- Holds a gripper's carrying bar off a robot's tool flange.
- Flange: ISO 9409-1-40-4-M6, 50 mm across; centring recess 25 H7, 6 deep; M6 threads on a 40 mm circle; 6 mm dowel hole on the same circle.
- Bar: flat, 56 mm wide, 8 thick, with the same hole pattern. M6 screws and a 6 mm dowel go from the bar into the flange.
- Why the distance matters: with the wrist bent square, the flange's face is 100 mm from the forearm's middle. The forearm and the hoses tied under it reach out 84 mm. A valve on the bar's flange side, 34 mm high, must pass over them.
- Each extra millimetre loads the wrist.
- Load: 6 kg in all, held 72 mm off centre, in fast moves.
- One per robot, 300 a year.

The height is the one real decision. The valve's inner face lies at 100 + height - 34 mm from the forearm's middle, and it must stay beyond 84. That asks for at least 18 mm. I take 20, which leaves 2 mm and adds no more leverage than needed.

The shape is a plain disc with a spigot, turned from 6061 bar and then drilled and reamed on the mill. It is 54 mm across, so it covers the whole flange and stays within the bar's width. The off-centre load then bears on the flange's full width.

The spigot is 3 mm long and fits the 25 mm recess with 0.03 mm of play. Four 6.6 mm holes let the bar's screws pass straight into the flange, so one set clamps all three pieces. A reamed 6 mm hole takes the dowel. Nothing centres the bar, so the dowel alone doesn't stop it turning: it can still swing about the dowel by the screws' 0.3 mm of play, which at the far screws, 37 mm away, is about half a degree each way. The screws' grip must hold it when the gripper meets something. The edges have 0.5 mm chamfers.

The part in build123d (millimetres):

```python
"""Tool spacer. z = 0 is the flange's face, 100 mm from the forearm's middle with the wrist bent square; z points to the bar."""

import math
from typing import NamedTuple
from build123d import *

HAND = 100  # wrist centre to the tool flange's face
PITCH = {2: 0.4, 3: 0.5, 4: 0.7, 5: 0.8, 6: 1, 8: 1.25, 10: 1.5, 12: 1.75, 14: 1, 16: 2, 20: 1.5, 25: 1.5, 32: 1.5}  # 14 and 20 to 32: the fine threads of fittings
TAP_DRILL = {3: 2.5, 4: 3.3, 5: 4.2, 6: 5, 8: 6.8, 10: 8.5, 12: 10.2, 14: 13, 16: 14, 20: 18.5, 25: 23.5}
CLEARANCE = {3: 3.4, 4: 4.5, 5: 5.5, 6: 6.6, 8: 9, 10: 11, 12: 13.5, 16: 18}
COUNTERBORE = {3: 6, 4: 8, 5: 10, 6: 11, 8: 15, 10: 18}
POINT = 140
LEAD_IN = 0.5  # chamfer at every seat and spigot
STOCK = 3  # machining stock on castings
DRAFT = 1.2  # walls lean this much from the parting
WAYS = {"+X": (1, 0, 0), "-X": (-1, 0, 0), "+Y": (0, 1, 0), "-Y": (0, -1, 0), "+Z": (0, 0, 1), "-Z": (0, 0, -1)}


def facing(out, level, u=0, v=0):
    """A place on the face at that level, with z along out. u and v are the two other axes, in the order x, y, z."""
    origin = {"X": (level, u, v), "Y": (u, level, v), "Z": (u, v, level)}[out[1]]
    return Location(Plane(origin, (0, 1, 0) if out[1] == "X" else (1, 0, 0), WAYS[out]))


def on(out, level, places):
    return [facing(out, level, *place) for place in places]


def polar(r, angle, centre=(0, 0)):
    return (centre[0] + r * math.cos(math.radians(angle)), centre[1] + r * math.sin(math.radians(angle)))


def ring(pcd, count, first=0, centre=(0, 0)):
    return [polar(pcd / 2, first + 360 * k / count, centre) for k in range(count)]


def slope(length, angle=DRAFT):
    return length * math.tan(math.radians(angle))


class Holes(NamedTuple):
    """Like holes. seats: their mouths. core: depth of the drilled hole under a blind thread or a reamed length. sunk: a counterbore (d, depth)."""

    seats: list
    kind: str
    d: float
    depth: float
    core: float = 0
    sunk: tuple = ()
    point: float = POINT

    @property
    def drill(self):
        return TAP_DRILL[self.d] if self.kind == "tap" else round(self.d - 0.2, 1) if self.kind == "ream" else self.d

    def profile(self):
        r, core = self.d / 2, self.drill / 2
        mouth = [(self.sunk[0] / 2, 0), (self.sunk[0] / 2, -self.sunk[1]), (r, -self.sunk[1])] if self.sunk else [(r, 0)]
        foot = [(core, -self.depth), (core, -self.core), (0, -self.core - slope(core, 90 - self.point / 2))] if self.core else [(0, -self.depth)]
        return list(dict.fromkeys([(0, 0), *mouth, (r, -self.depth), *foot]))


def tapped(seats, m, depth, blind=True):
    return Holes(seats, "tap", m, depth, depth + 2 * PITCH[m] if blind else 0)


class Bolts(NamedTuple):
    """A set of screws. seats: under the heads. grip: from there to the tapped piece. through: that piece's thickness, if it is tapped through."""

    seats: list
    m: int
    length: float
    grip: float
    sunk: float = 0
    through: float = 0
    head: str = "ISO4762"

    def within(self, place):
        return self._replace(seats=[place.inverse() * seat for seat in self.seats])

    def lowered(self, by):
        return [seat * Pos(0, 0, -by) for seat in self.seats]

    @property
    def clearance(self):
        return Holes(self.lowered(-self.sunk), "drill", CLEARANCE[self.m], self.sunk + self.grip, sunk=(COUNTERBORE[self.m], self.sunk) if self.sunk else ())

    @property
    def thread(self):
        depth = self.through or math.ceil(self.length - self.grip + 1.5 * PITCH[self.m])
        return tapped(self.lowered(self.grip), self.m, depth, not self.through)

    @property
    def places(self):
        return [(seat.position.X, seat.position.Y) for seat in self.seats]


R6_X = 86
FLANGE_RECESS = (25, 6)
FLANGE_PCD = 40
FLANGE_DOWEL = 6
SPACER_AT, SPACER = facing("+X", HAND), (54, 20, 3)  # across, height, spigot
BAR_AT = SPACER_AT * Pos(0, 0, SPACER[1])
BAR_T = 8
BAR_BOLTS = Bolts([BAR_AT * Pos(x, y, BAR_T) for x, y in ring(FLANGE_PCD, 4, 45)], 6, 40, BAR_T + SPACER[1], through=HAND - R6_X)


def turned(profile):
    """The solid that a profile of (r, z) sweeps about z."""
    return Solid.revolve(Face(Wire.make_polygon([(r, 0, z) for r, z in profile])), 360, Axis.Z)


def half_section(profile, *fillets):
    """A profile of (r, z) as a sketch to revolve about z; fillets: (index of the corner, radius)."""
    with BuildSketch(Plane.XZ) as sketch:
        Polygon(*profile, align=None)
        for index, radius in fillets:
            fillet(sketch.vertices().sort_by_distance(profile[index])[0], radius)
    return sketch.sketch


def core(bore, count):
    """The core for the first steps of a bore, with round edges and draft on its print."""
    steps = bore.cored(count)
    profile = [(0, steps[0][1]), (steps[0][0] / 2 - slope(steps[0][1], 2), steps[0][1]), (steps[0][0] / 2, STOCK)]
    for (d, _, end), (next_d, _, _) in zip(steps, [*steps[1:], (0, 0, 0)]):
        profile += [(d / 2, end), (next_d / 2, end)]
    with BuildPart() as part:
        revolve(half_section(profile, *[(k, STOCK) for k in range(3, len(profile), 2)]), Axis.Z)
    return bore.at * part.solid()


def cut(*features):
    """Takes holes, bores and grooves out of the piece that is being built."""
    tools = [place * tool for feature in features for tool in [turned(feature.profile())] for place in getattr(feature, "seats", None) or [feature.at]]
    add(tools, mode=Mode.SUBTRACT)


def spigot(d, z, way, size=LEAD_IN):
    """The two points of a lead-in at the end z of a round that lies toward way."""
    return [(d / 2 - size, z), (d / 2, z + way * size)]


def mouth(d, z, way, size=LEAD_IN):
    """The same for a bore."""
    return [(d / 2 + size, z), (d / 2, z + way * size)]


TOOL_SPACER = [(0, -SPACER[2]), *spigot(FLANGE_RECESS[0] - 0.03, -SPACER[2], 1), (FLANGE_RECESS[0] / 2 - 0.015, 0), *spigot(SPACER[0], 0, 1), *spigot(SPACER[0], SPACER[1], -1)[::-1], (0, SPACER[1])]
SPACER_HOLES = [Holes(on("+Z", SPACER[1], BAR_BOLTS.within(BAR_AT).places), "drill", CLEARANCE[BAR_BOLTS.m], SPACER[1]), Holes(on("+Z", SPACER[1], [(FLANGE_PCD / 2, 0)]), "ream", FLANGE_DOWEL, SPACER[1])]

with BuildPart() as spacer:
    revolve(half_section(TOOL_SPACER), Axis.Z)
    cut(*SPACER_HOLES)

result = spacer.part
```
